A finger flicks this toggle to switch a battery wall light, 300,000 a year. All positions are from its pivot axis, which lies across the lamp. The axis runs in 3.2 mm seats, in walls 12.7 mm apart inside and 15.7 mm outside. The toggle swings 40 degrees each way through a slot 10.4 x 17.4 mm, whose bevelled ends stop it 6 mm above the axis. A 5 mm coil spring of 0.6 mm wire, 3.5 mm to the left, pushes up from a ridge 12.3 mm below; its upper end must rock 6 mm below the axis, with up to 15 N. A switch knob, 3 mm square, stands 3.2 mm to the right, from 3 to 7 mm below. It needs 2.5 N and must move 3 mm, only after the spring has passed dead centre. Expect a 100 N knock on the tip.

White ABS, injection moulded, makes paddle, pins, tail and fork in one piece. The paddle reaches 20.5 mm from the axis, which gives the finger good leverage over the spring. It tapers to 4.5 mm, and its right side is cored out to walls of about 1.5 mm. At the stop a 100 N knock bends it with about 15 MPa, well below yield.

A half-round hub of 9 mm radius nearly closes the slot at either end of the swing. The 3 mm pins have 5 mm shoulders that limit side play.

On the left, a tail ends in an edge of 0.4 mm radius on which the spring rocks with little rubbing, and a nub inside the coil keeps it there. A rib carries the tail's load up into the paddle.

On the right, two horns straddle the knob with free travel between them. They touch it 10 degrees past dead centre, so the spring, not the finger, drives the knob home.

The model, in CadQuery:

```python
"""Lever."""

from math import cos, radians, sin, tan
import cadquery as cq

EDGE_R = 0.5
FINE_R = 0.3
WALL = 2
FLOOR = 1.5
RIB_DRAFT, FIT, PLAY = 0.6, 0.1, 0.2
COLLAR_W = 15.5
LEAN = 40
HUB_R, HUB_W, PADDLE_L, TIP_T, TIP_W, TAPER = 9, 9.4, 20.5, 4.5, 8.8, 3
ROOT_T = TIP_T + 2 * PADDLE_L * tan(radians(TAPER))
SEAT_D = 3.2
THRUST_D = 5
HORN_L = 6.2
HORN_R = 0.5
COIL_X = -3.5
TAIL_L = 6
TAIL_W = 5.2
TAIL_T = 2.8
ROCKER_R = 0.4
NUB_W = 3.5
NUB_L = 1.6
TAIL_NUB = 2.2
KNOB = 3
TRAVEL = 3


def wedge(root, length):
    """A tapered slab that stands on the pivot line, root thick at its foot."""
    tip = root - 2 * length * tan(radians(TAPER))
    return (
        cq.Workplane("YZ")
        .polyline([(-root / 2, 0), (root / 2, 0), (tip / 2, length), (-tip / 2, length)])
        .close()
        .extrude(HUB_W, both=True)
    )


def pin(d, length):
    """A round pin along the pivot axis."""
    return cq.Workplane("YZ").circle(d / 2).extrude(length / 2, both=True)


low = -HUB_R
lever = (
    cq.Workplane("YZ")
    .moveTo(-HUB_R, 0)
    .threePointArc((0, HUB_R), (HUB_R, 0))
    .close()
    .extrude(HUB_W, both=True)
    .union(wedge(ROOT_T, PADDLE_L))
)
lever = lever.edges("|X").edges(">>Z[-2]").fillet(EDGE_R)

# fork on the right cheek: a horn meets the knob 10 degrees past dead centre, and has pushed it home at the stop
reach, lean = HORN_R + (KNOB - TRAVEL) / 2, radians(LEAN)
horn_y = reach * cos(lean) + HORN_L * sin(lean)
horn_z = reach * sin(lean) - HORN_L * cos(lean)
tip = [
    (horn_y + HORN_R * cos(radians(a)), horn_z + HORN_R * sin(radians(a)))
    for a in (180, 180 + 155 / 2, 180 + 155)
]
horn = (
    cq.Workplane("YZ")
    .moveTo(*tip[0])
    .threePointArc(tip[1], tip[2])
    .lineTo(HUB_R - WALL, 0)
    .lineTo(tip[0][0] - FIT, 0)
    .close()
    .extrude(HUB_W)
)
lever = lever.union(horn).union(horn.mirror("XZ"))

half = [(HUB_W / 2 - FIT, low), (HUB_W / 2, 0), (TIP_W / 2, PADDLE_L)]
cheeks = (
    cq.Workplane("XZ")
    .polyline(half + [(-x, z) for x, z in reversed(half)])
    .close()
    .extrude(2 * HUB_R, both=True)
)
lever = lever.intersect(cheeks).faces(">Z").edges().fillet(EDGE_R)

# pivot pins with thrust shoulders
lever = lever.union(pin(SEAT_D - PLAY, COLLAR_W - FIT))
lever = lever.union(pin(THRUST_D, COLLAR_W - 2 * FLOOR - PLAY))

# hub and paddle are hollow, but for a rib on the left cheek that carries the tail
inner_r = HUB_R - FLOOR
core = (
    cq.Workplane("XY", origin=(0, 0, low))
    .rect(HUB_W - 2 * FLOOR + PLAY, 2 * HUB_R)
    .extrude(PADDLE_L - low, taper=RIB_DRAFT)
)
spread = 2 * PADDLE_L * tan(radians(RIB_DRAFT))
rib = (
    cq.Workplane("XY", origin=(COIL_X, 0, 0))
    .rect(TAIL_W, TAIL_T)
    .workplane(offset=PADDLE_L)
    .rect(TAIL_W + spread, TAIL_T + spread)
    .loft(ruled=True)
)
hollow = (
    cq.Workplane("YZ")
    .moveTo(-inner_r, low)
    .lineTo(-inner_r, 0)
    .threePointArc((0, inner_r), (inner_r, 0))
    .lineTo(inner_r, low)
    .close()
    .extrude(HUB_W, both=True)
    .union(wedge(ROOT_T - 2 * FLOOR, PADDLE_L - FLOOR))
    .intersect(core)
    .cut(rib)
)
lever = lever.cut(hollow)

# tail, drawn root down: an end coil of the toggle spring rocks on its round edge; its nub stands in the coil
edge_y = ROCKER_R * cos(radians(15))
edge_z = TAIL_L + ROCKER_R * sin(radians(15))
nub = (
    cq.Workplane("XY")
    .placeSketch(cq.Sketch().rect(NUB_W, TAIL_NUB).vertices().fillet(TAIL_NUB / 2 - FIT))
    .extrude(TAIL_L + NUB_L, taper=RIB_DRAFT)
)
tail = (
    cq.Workplane("YZ")
    .moveTo(-TAIL_T / 2, 0)
    .lineTo(-edge_y, edge_z)
    .threePointArc((0, TAIL_L + ROCKER_R), (edge_y, edge_z))
    .lineTo(TAIL_T / 2, 0)
    .close()
    .extrude(TAIL_W, both=True)
    .intersect(
        cq.Workplane("XY").rect(TAIL_W, 2 * TAIL_T).extrude(TAIL_L + NUB_L, taper=RIB_DRAFT)
    )
    .union(nub)
    .faces(">Z")
    .edges()
    .fillet(TAIL_NUB / 2 - FINE_R)
)
lever = lever.union(tail.rotate((0, 0, 0), (1, 0, 0), 180).translate((COIL_X, 0, 0)))

result = lever
```
